A 30 kg battery, 360 mm long, 260 mm wide and 220 mm high, rides inside a field robot between two floor beams, and this part carries it across the gap. The beams are 30 mm wide with centres 430 mm apart, and their M5 threads lie 80 mm to each side of the battery's long centre line; two hold-down straps share those screws and stop the battery sliding lengthwise. Sideways the part itself must hold it, with bumps taken as three times its weight, and two are made a year.

The battery is shorter than the 400 mm gap between the beams, so the part works as a bridge. A flat 2 mm sheet would sag. Folding both long edges up 30 mm makes a channel that is stiff along the span and also holds the battery sideways, with 2 mm of play on each side.

Three times the weight is 883 N. Spread over 360 mm between screws 430 mm apart, it gives 441 x (215 - 90) = 55 Nm, or about 52 MPa at the lips' upper edges. That suits 5052 aluminium, which also folds cleanly. The ends stay open, since the straps hold the battery there. The tray is 464 mm long and covers both beams, with four 5.5 mm holes for the shared screws.

CAD program (CadQuery, mm):

```python
"""Battery tray."""

import cadquery as cq

SHEET, BEND_R = 2, 2
FLOOR_BEAM_X = 215
BATTERY = (360, 260, 220)
STRAP_Y = 80
TRAY_HALF = 232
TRAY_LIP = 30
CLEARANCE = {3: 3.4, 4: 4.5, 5: 5.5, 6: 6.6, 8: 9, 10: 11}
ON_BASE = (True, True, False)


def make_battery_tray():
    side = BATTERY[1] / 2 + SHEET / 2 + 2
    inside = (
        cq.Workplane("XY", origin=(0, 0, SHEET))
        .box(2 * TRAY_HALF, 2 * side - SHEET, TRAY_LIP - SHEET, centered=ON_BASE)
        .edges("|X and <Z")
        .fillet(BEND_R)
    )
    return (
        cq.Workplane("XY")
        .box(2 * TRAY_HALF, 2 * side + SHEET, TRAY_LIP, centered=ON_BASE)
        .edges("|X and <Z")
        .fillet(BEND_R + SHEET)
        .cut(inside)
        .faces("<Z")
        .workplane(origin=(0, 0, 0))
        .rarray(2 * FLOOR_BEAM_X, 2 * STRAP_Y, 2, 2)
        .hole(CLEARANCE[5])
    )


result = make_battery_tray()
```
